Design the end wall of a welded hydraulic oil tank. There are two a tank and 12 tanks a year.

The tank's body is two L-shaped shells of 4 mm mild steel, 577 mm long, welded together into a box. Seen from the end it measures 275 mm across and 227 mm high outside. Two diagonally opposite corners are bends with an outside radius of 8 mm: upper left and lower right. The other two are square, where the shells meet.

The oil is never more than 219 mm deep and isn't under pressure, though it surges on slopes. The wall carries no fittings. Its joint has to be oil-tight and easy to reach with a welding torch, and the inside must shed nothing into the oil.

I let the wall cover the shells' ends instead of fitting between them. The whole seam is then outside, where the torch reaches it, and small errors in folding don't stop the wall from going on.

So the outline is the body's own: 275 x 227 mm, with 8 mm radii at the two bent corners and square corners where the shells meet. Turned about its upright axis the outline wouldn't match, but the same blank slid to the other end fits as it is.

The sheet is 4 mm S235 like the shells, so both sides of the weld take the heat alike. The oil's pressure at the floor is only about 1.9 kPa, which stresses a wall of this size by 2 MPa at most.

It is laser-cut flat, without bends or holes, and painted outside only.

CAD program (CadQuery, mm):

```python
"""Tank wall."""

import cadquery as cq

THIN = 4
RAIL = 40
SHELF_Z = 550
TANK_Y, TANK_Z, TANK_BEND = (-320, -45), (SHELF_Z + RAIL / 2, 797), 4
TANK_DEPTH, TANK_HEIGHT = (high - low for low, high in (TANK_Y, TANK_Z))

SHELL_CORNER = TANK_BEND + THIN

result = (
    cq.Workplane("XY")
    .box(TANK_DEPTH, TANK_HEIGHT, THIN, centered=False)
    .edges("|Z and ((<X and >Y) or (>X and <Y))")
    .fillet(SHELL_CORNER)
)
```
